- One half of a cross-tie that keeps a robot's two side frames from splaying under its weight. A second tie half comes from the other side and meets it at the robot's mid-plane.
- Distances from that mid-plane: a sleeve with a cross-shaped hole, out to 7.9 mm; a frame member with a cross-shaped hole, 36.1 to 43.9 mm; a motor lug with a round 4.9 mm hole, 44.1 to 51.9 mm; a second member with a cross-shaped hole, 52.1 to 59.9 mm.
- The cross-shaped holes are made for 4.8 mm over blades 1.8 mm thick, and grip lightly.
- It must hold in both frame members. A wheel turns beyond 64 mm.
- Pull: about 3 N. Students will also lift the robot, 8.3 N, by the middle of the tie.
- Fitted and removed by hand; 100,000 a year.

Since both frame members must be held, the axle has to pass 52.1 mm. At 55.6 mm long, seven grid steps less 0.4, it runs from 0.2 to 55.8 mm and enters the outer member by 3.7 mm. One step shorter, it would end inside the motor lug. The 0.2 mm at the mid-plane keeps the two halves from butting before both are home.

The section is the set's cross, 4.8 mm over 1.8 mm blades, so it cannot turn in its holes and still passes the round one. If the robot is lifted by the middle, each half takes 4.2 N on 36 mm, or 150 N mm. With a section modulus of 7.0 mm³ that is 21 MPa, which acetal stands.

Acetal also slides well in gripping holes. The blades taper at both tips to find them. The mould parts along two blades and is gated into one end.

CAD program (FreeCAD, mm):

```python
"""Axle 7, along Z; its middle, at z = 0, lies 28 mm from the robot's mid-plane."""

import math
import FreeCAD as App
import Part
from FreeCAD import Vector

LEAD_IN, SEAT_LEAD_IN = 0.3, 0.4  # the taper at each tip: half its length; how far each face draws in
PITCH = 8
AXLE_D, AXLE_BLADE, AXLE_SHORT = 4.8, 1.8, 0.4  # over the blades; a blade; under its length on the grid


def polar(length, angle, z):
    return Vector(length * math.cos(math.radians(angle)), length * math.sin(math.radians(angle)), z)


def cross(tight, z):
    """The section of an axle."""
    r, flank = (AXLE_D - tight) / 2, (AXLE_BLADE - tight) / 2
    tip = math.degrees(math.asin(flank / r))
    edges = []
    for blade in (0, 90, 180, 270):
        start, end = polar(r, blade - tip, z), polar(r, blade + tip, z)
        corner = polar(flank * math.sqrt(2), blade + 45, z)
        edges.append(Part.Arc(start, polar(r, blade, z), end).toShape())
        edges.append(Part.LineSegment(end, corner).toShape())
        edges.append(Part.LineSegment(corner, polar(r, blade + 90 - tip, z)).toShape())
    return Part.Wire(edges)


def cross_bar(z0, z1, tips):
    """A length of axle; its blades taper on all sides toward the ends that tips names."""
    sections = []
    for end, way in ((z0, 1), (z1, -1)):
        sections += [(end, 2 * SEAT_LEAD_IN), (end + way * 2 * LEAD_IN, 0)][::way] if end in tips else [(end, 0)]
    return Part.makeLoft([cross(tight, z) for z, tight in sections], True, True)


length = 7

half = (length * PITCH - AXLE_SHORT) / 2
axle = cross_bar(-half, half, [-half, half])

result = axle
Part.show(result)
```
